Two of these uprights carry a camera bracket's sheet cover and its rear plate; we need 300 a year. In side view, start from the front lower corner, y rearward and z up.

The cover's underside runs from (0, 6) up at 32 degrees to z 61, then level to y 130, with an inside bend radius of 4. The cover is 3.04 thick. Its screw holes lie 30 and 90 along the slope. The rear plate, 4.76 thick, stands at y 130 with holes 19 and 51 up. All these holes lie in one plane, 6.35 in from the cover's side edge, and take M5 x 12 screws. The underside sits on a foot plate that ends at y 106.

The load is a 5 kg camera at up to 5 g. The cover and plate are removed now and then, outdoors.

The cover and the plate both screw onto this piece's edges, so the edges have to hold threads. A 12.7 plate does: an M5 thread in its middle keeps 3.85 mm of metal on each side. A thin sheet cheek would need bent flanges or nuts, which are hard to reach under the cover.

It is laser cut from S235, which welds readily to the foot, and then tapped in two edges. The outline follows the cover's inside, with a toe 6 high, the 32 degree slope and a radius of 4 at the knee, so the sheet lies flat on it.

The four threads are 10.5 deep. A 12 mm screw enters 9 mm through the cover and 7.2 through the rear plate, so none bottoms.

One shape serves both sides, because the holes sit in the middle of the thickness.

The part in CadQuery (millimetres):

```python
"""Bracket cheek. The origin is the front lower corner; x runs rearward (the brief's y), y up (the brief's z) and z through the thickness."""

import math
import cadquery as cq

PITCH = {3: 0.5, 4: 0.7, 5: 0.8, 6: 1, 8: 1.25, 10: 1.5, 12: 1.75, 16: 2}  # ISO 261 coarse
CORE = {3: 2.5, 4: 3.3, 5: 4.2, 6: 5, 8: 6.8, 10: 8.5, 12: 10.2, 16: 14}  # tap drills
BRACKET_L = 130
BRACKET_H = 61
BRACKET_TOE = 6
BRACKET_SLOPE = 32
CHEEK_T = 12.7
COVER_R = 4
BRACKET_KNEE = (BRACKET_H - BRACKET_TOE) / math.tan(math.radians(BRACKET_SLOPE))
COVER_SCREWS, BACK_SCREWS, CHEEK_THREAD = (30, 90), (19, 51), 10.5


def polar(r, degrees, about=(0, 0)):
    return about[0] + r * math.cos(math.radians(degrees)), about[1] + r * math.sin(math.radians(degrees))


def drill_depth(d, thread):
    """Depth of the tap drill's full diameter under a blind thread."""
    return thread + 1.5 * PITCH[d] + 0.1


def drill_point(d, angle=118):
    return d / 2 / math.tan(math.radians(angle / 2))


def blind_thread(d, thread):
    """What tap drill and tap take out, downward from z = 0."""
    deep = drill_depth(d, thread)
    return (
        cq.Workplane("XZ")
        .polyline([
            (0, 0), (d / 2, 0), (d / 2, -thread), (CORE[d] / 2, -thread),
            (CORE[d] / 2, -deep), (0, -deep - drill_point(CORE[d])),
        ])
        .close()
        .revolve(360, (0, 0), (0, 1))
    )


def facing(origin, way):
    """A place whose z points the given way."""
    return cq.Plane(origin=origin, normal=way).location


COVER_LINE = [(0, BRACKET_TOE), (BRACKET_KNEE, BRACKET_H), (BRACKET_L, BRACKET_H)]
COVER_SPOTS = [polar(along, BRACKET_SLOPE, COVER_LINE[0]) for along in COVER_SCREWS]
SLOPE_NORMAL = polar(1, BRACKET_SLOPE + 90)

cheek = (
    cq.Workplane("XY")
    .polyline([*COVER_LINE, (BRACKET_L, 0), (0, 0)])
    .close()
    .extrude(CHEEK_T)
    .edges(cq.selectors.NearestToPointSelector((BRACKET_KNEE, BRACKET_H, CHEEK_T / 2)))
    .fillet(COVER_R)
)

screw_hole = blind_thread(5, CHEEK_THREAD).val()
places = [facing((*p, CHEEK_T / 2), (*SLOPE_NORMAL, 0)) for p in COVER_SPOTS]
places += [facing((BRACKET_L, v, CHEEK_T / 2), (1, 0, 0)) for v in BACK_SCREWS]
for place in places:
    cheek = cheek.cut(cq.Workplane(obj=screw_hole.moved(place)))

result = cheek
```
